Users of a hobby servo need a round output arm that takes a link of 1.2 mm wire in many directions, 7 to 8 mm from the axis. It fits a standard 25-tooth spline, 5.9 mm over the crests, 5.4 mm at the roots and 4 mm long; with the spline's tip as datum, the servo's fixed top lies 4.2 mm below, and a 2.6 mm screw with a 5.5 mm head enters the spline from above. The servo stalls at 0.64 N m, and one arm goes with each of 200,000 servos a year.

At 7.4 mm radius the stall torque pulls on the wire with 0.64 / 0.0074 = 86 N. A 2 mm plate spreads this to 86 / (1.2 x 2) = 36 MPa, and only for as long as the stall lasts. PA6 is tough and slightly elastic, which suits a socket pushed onto a spline, and injection moulding forms the fine teeth directly.

The disc is 21 mm across, with twelve 1.4 mm holes. Each quarter has one at 7.4 mm and two at 8 mm, 26 degrees to either side, so a link can be attached close to any direction.

The hub is 8.8 mm across. Its socket is 3.5 mm deep, which leaves 0.7 mm above the servo's top, and 0.03 mm tight, so that the arm has no play. A lead-in starts it on the teeth. On the outer face, a 6 mm recess, 0.8 mm deep, lets the screw head in.

The model, in CadQuery:

```python
"""Disc horn."""

from math import cos, radians, sin
import cadquery as cq

SHORT_DRAFT = 1
EDGE_R = 0.5
BLEND_R = 0.3
END_PLAY = 0.1
SPLINE_TEETH = 25
SPLINE_D = 5.9
SPLINE_ROOT_D = 5.4
HORN_T, HORN_HUB_D, HORN_H, HORN_SOCKET, HORN_HOLE = 2, 8.8, 5.5, 3.5, 1.4
HORN_SCREW_HOLE, HORN_RECESS_D, HORN_RECESS, SPLINE_GRIP = 2.8, 6, 0.8, 0.03  # the socket is tight on the spline
DISC_D, DISC_HOLES = 21, [(8, -26), (7.4, 0), (8, 26)]  # radius and angle, in each quarter


def polar(radius, angle):
    return radius * cos(radians(angle)), radius * sin(radians(angle))


def serrated(play=0):
    """The 25T spline, with flat crests and roots."""
    step = 360 / SPLINE_TEETH
    tooth = [(SPLINE_ROOT_D, -0.4), (SPLINE_D, -0.1), (SPLINE_D, 0.1), (SPLINE_ROOT_D, 0.4)]
    return [polar((d + play) / 2, 90 + (k + part) * step) for k in range(SPLINE_TEETH) for d, part in tooth]


def horn(plate):
    """A horn lying on its outer face, with the 25T socket upward."""
    body = plate.extrude(HORN_T).faces(">Z").edges(cq.selectors.RadiusNthSelector(-1)).fillet(BLEND_R)
    hub = (
        cq.Workplane("XY", origin=(0, 0, HORN_T))
        .circle(HORN_HUB_D / 2)
        .extrude(HORN_H - HORN_T, taper=SHORT_DRAFT)
        .faces(">Z")
        .edges()
        .fillet(BLEND_R)
    )
    socket = (
        cq.Workplane("XY", origin=(0, 0, HORN_H))
        .polyline(serrated(-SPLINE_GRIP))
        .close()
        .extrude(-HORN_SOCKET)
    )
    # lead-in of the socket
    lead_in = (
        cq.Workplane("XZ")
        .polyline([
            (0, HORN_H),
            (SPLINE_D / 2 + END_PLAY, HORN_H),
            (SPLINE_ROOT_D / 2 - END_PLAY, HORN_H - EDGE_R),
            (0, HORN_H - EDGE_R),
        ])
        .close()
        .revolve(360, (0, 0, 0), (0, 1, 0))
    )
    return (
        body.union(hub)
        .cut(socket)
        .cut(lead_in)
        .faces("<Z")
        .workplane(origin=(0, 0, 0))
        .cboreHole(HORN_SCREW_HOLE, HORN_RECESS_D, HORN_RECESS)
    )


plate = (
    cq.Workplane("XY")
    .circle(DISC_D / 2)
    .pushPoints([polar(r, angle + quarter) for r, angle in DISC_HOLES for quarter in range(0, 360, 90)])
    .circle(HORN_HOLE / 2)
)

result = horn(plate)
```
